A pallet shuttle lifts its load on two long strips, each a downward-open channel of 4 mm steel, 178 mm wide outside and 47 high. A sagging pallet bears on one edge and twists the channel with up to 330 N m at each of two cross yokes, whose facing sides are 912 apart. This part must stop the channel from twisting and pass the torque to the yokes. Its underside lies 38 below the underside of the channel's top. Two vertical tracks, 15 thick and 124 long, pass down through it, 18.5 outward of the channel's middle and 277.8 either side of mid length. 600 a year are wanted.

An open channel is weak in torsion: 330 N m would put over 200 MPa of shear into its 4 mm walls, and mild steel yields at about 135. A floor turns it into a closed box of some 6800 mm² inside its walls' middle lines. The shear flow is then 330 N m / (2 x 6800 mm²) = 24 N/mm, only 12 MPa in a 2 mm sheet, with more beside the windows for the tracks.

The floor is S235, laser-cut, 169 x 911 mm. That leaves 1 mm in all each way, because the width inside a folded channel and the distance between welded yokes each vary by some 0.5 mm either way. With only 0.3 mm in all, the floor could be 0.2 mm too big to drop in. The 1 mm in all takes up that spread, and leaves at most 0.75 mm a side when the floor is centred, which the welds bridge without packing. Stitches along the sides join it to the channel, and a seam along each end joins it to a yoke.

The corners are clipped by 10 mm, so the side and end seams never meet in a corner, where cracks would start. The two windows, 23 x 132, leave 4 mm round each track.

The part in CadQuery (millimetres):

```python
"""Strip floor. Stitch-welded between the channel's flanges, from its corners on, and welded along each end to a yoke; +x is its outer side.
That seam and the one under the channel's top lead the strip's twist into the yoke. The corners stay open, and the yoke free of the flanges."""

import cadquery as cq

LIFT_CHAIN = dict(pitch=15.875, roller=10.16, inner=9.65, link=13.28, pin=5.08, width=19.6, plate=14.73, waist=11.8, tooth=9.1)  # 10B-1
SHORT_SPAN = 7
LONG_SPAN = 28
LIFT_Y = (SHORT_SPAN + LONG_SPAN) * LIFT_CHAIN["pitch"] / 2
TRACK_WINDOW = (23, 132)
STRIP_X = 396
STRIP_W = 178
STRIP_T = 4
FLOOR_T = 2
FLOOR_CORNER = 10
YOKE_Y = 460
YOKE_T = 8
TAB_PLAY = 1  # in all: the folded channel and the welded yokes each vary by 0.5 either way
FLOOR_L = 2 * YOKE_Y - YOKE_T - TAB_PLAY  # a strip's floor runs from yoke to yoke
CRANK_X = 366
CRANK_L = 36
ROLLER_W = 25
ROLLER_X = CRANK_X + CRANK_L
TRACK_X = ROLLER_X + ROLLER_W / 2


def pair(distance):
    return (-distance / 2, distance / 2)


windows = (
    cq.Workplane("XY")
    .pushPoints([(TRACK_X - STRIP_X, y) for y in pair(2 * LIFT_Y)])
    .rect(*TRACK_WINDOW)
    .extrude(FLOOR_T)
    .edges("|Z")
    .fillet(3)
)

floor = (
    cq.Workplane("XY")
    .rect(STRIP_W - 2 * STRIP_T - TAB_PLAY, FLOOR_L)
    .extrude(FLOOR_T)
    .edges("|Z")
    .chamfer(FLOOR_CORNER)
    .cut(windows)
)

result = floor
```
